- Purpose: hold a three-pole fuse switch above the plug of a tap-off unit, and bond the earth bar to the housing.
- Datum: middle of the switch; z from the housing floor's upper face.
- Switch foot: at z = 135.5, four M6 screws from above at (±57, ±25).
- Earth bar: lies at the same height, M6 screw from above at (-156, -30).
- Insulating post for the neutral: same height, M8 bolt from below at (-114, -30).
- Floor: M6 studs at x = -201 and 112, y = -35 and 70.
- To be straddled: the plug's moulding, x -182 to 92, up to 40 mm high.
- Along y: the live neutral bar rises at y = -72 to -67 and needs 8 mm; a partition stands at y = 102.
- Load: a hand presses the switch's grip with 150 N at y = -131.
- Indoors, dry. One per unit, 2,000 a year.

The switch has to stand 135.5 mm above the floor with the plug between, so the part is a hat with two legs. Laser-cut and bent 3 mm galvanised sheet needs no tooling of its own, and its bare zinc lets the earth bar bond directly.

The legs stand 282 mm apart inside and clear the plug's moulding by 3.5 and 4.5 mm. The feet turn outward to the studs.

A flat top 135 mm wide would sag about 1.1 mm under 150 N at mid-span. A flange down each long side, 22 mm deep, makes it nearly 50 times stiffer. Over the flanges the bridge is 147 mm wide and keeps 11 mm from both the neutral bar and the partition.

The grip lies 81 mm outside the feet's near edge. The far studs, 120 mm behind that edge, hold the bridge down with 150 x 81 / 120 = 101 N.

Five holes take press-in M6 nuts, as the screws come from above. Slots 6.2 mm wide on the right-hand studs place the bridge along x.

The model, in build123d:

```python
"""Switch bridge. The middle of the switch is at x = 36, y = 180; z = 0 is the bridge's top, 135.5 above the floor."""

from build123d import *

SHEET = 1.5
HEAVY = 3
CLEAR = {3.5: 4, 5: 5.5, 6: 6.6, 8: 9, 10: 11}
CLINCH_HOLE = {4: 5.4, 5: 6.4, 6: 8.7}
WIDE_HOLE = 7.5  # for M6 across bends and in mouldings
LOCATING_SLOT = (8, 6.2)  # for M6, where it places a piece across the slot
TOP, FLOOR = 370, 155
SWITCH_X, SWITCH_Y, POLE = 36, 180, 57
POLES = (-POLE, 0, POLE)
BASE_DEPTH = 78
BASE_SCREWS = [(x, y) for x in (-POLE, POLE) for y in (-25, 25)]
PHASES_X = [SWITCH_X + x for x in POLES]
NEUTRAL_X, EARTH_X = SWITCH_X - 2 * POLE, -120
BRIDGE_Z = TOP - BASE_DEPTH
NEAR_POST_Y, FAR_POST_Y = 150, 326
INSULATING_POSTS = [(NEUTRAL_X, NEAR_POST_Y), *[(x, FAR_POST_Y) for x in (NEUTRAL_X, *PHASES_X)]]
BRIDGE_FOOT, BRIDGE_STUD, BRIDGE_FLANGE = 23, 14, 22
SWITCH_BRIDGE = {"legs": (-151, 134), "y": (130, 265), "studs": (145, 250), "top": BRIDGE_Z}
ADD = Mode.ADD
CUT = Mode.SUBTRACT
WAY = {"X": (1, 0, 0), "Y": (0, 1, 0), "Z": (0, 0, 1)}


def about(size, middle=0):
    return middle - size / 2, middle + size / 2


def grown(span, by):
    return span[0] - by, span[1] + by


def square_to(axis, at):
    return {"X": Plane.YZ.offset(at), "Y": Plane.XZ.offset(-at), "Z": Plane.XY.offset(at)}[axis]


def prism(axis, points, span, radii=(), mode=ADD):
    """An outline with a radius at each corner, extruded along the axis."""
    with BuildSketch(square_to(axis, min(span))) as outline:
        Polygon(*points, align=None)
        for point, radius in zip(points, radii):
            if radius:
                fillet(outline.vertices().sort_by_distance((*point, 0))[0], radius)
    extrude(outline.sketch, abs(span[1] - span[0]), dir=WAY[axis], mode=mode)


def strip(axis, points, span, thick, radius=None):
    """Bent sheet: the middle of its thickness runs through the points."""
    radius, ends = radius or thick, [Vector(p) for p in points]
    ways = [(b - a).normalized() for a, b in zip(ends, ends[1:])]
    sides = {1: [], -1: []}
    for point, a, b in zip(ends, [ways[0], *ways], [*ways, ways[-1]]):
        mitre, turn = Vector(-a.Y - b.Y, a.X + b.X) * (thick / 2 / (1 + a.dot(b))), a.cross(b).Z
        for side, edge in sides.items():
            at = point + mitre * side
            edge.append(((at.X, at.Y), 0 if abs(turn) < 1e-9 else radius + thick * (turn * side < 0)))
    outline, radii = zip(*sides[-1], *reversed(sides[1]))
    prism(axis, outline, span, radii)


def holes(axis, points, d, span):
    with BuildSketch(square_to(axis, min(span))) as circles:
        with Locations(*points):
            Circle(d / 2)
    extrude(circles.sketch, abs(span[1] - span[0]), dir=WAY[axis], mode=CUT)


def locating_slots(points, rotation, z):
    with BuildSketch(Plane.XY.offset(z[0])) as slots:
        with Locations(*points):
            SlotOverall(*LOCATING_SLOT, rotation=rotation)
    extrude(slots.sketch, z[1] - z[0], mode=CUT)


def bridge_studs(bridge):
    return [(x, y) for x in grown(bridge["legs"], BRIDGE_STUD) for y in bridge["studs"]]


def hat(bridge):
    """Two legs with feet; a flange down each side stiffens the top, which lies at z = 0"""
    (left, right), top, foot = bridge["legs"], -HEAVY / 2, FLOOR + SHEET + HEAVY / 2 - bridge["top"]
    strip("Y", [(left - BRIDGE_FOOT, foot), (left, foot), (left, top), (right, top), (right, foot), (right + BRIDGE_FOOT, foot)], bridge["y"], HEAVY)
    near, far = grown(bridge["y"], 1.5 * HEAVY)
    strip("X", [(near, -BRIDGE_FLANGE), (near, top), (far, top), (far, -BRIDGE_FLANGE)], grown(bridge["legs"], -1.5 * HEAVY), HEAVY)
    holes("Z", bridge_studs(bridge)[:2], WIDE_HOLE, about(HEAVY, foot))
    locating_slots(bridge_studs(bridge)[2:], 90, about(HEAVY, foot))


with BuildPart() as bridge:
    hat(SWITCH_BRIDGE)
    holes("Z", [(EARTH_X, NEAR_POST_Y), *[(SWITCH_X + x, SWITCH_Y + y) for x, y in BASE_SCREWS]], CLINCH_HOLE[6], (-HEAVY, 0))
    holes("Z", INSULATING_POSTS[:1], CLEAR[8], (-HEAVY, 0))

result = bridge.part
```
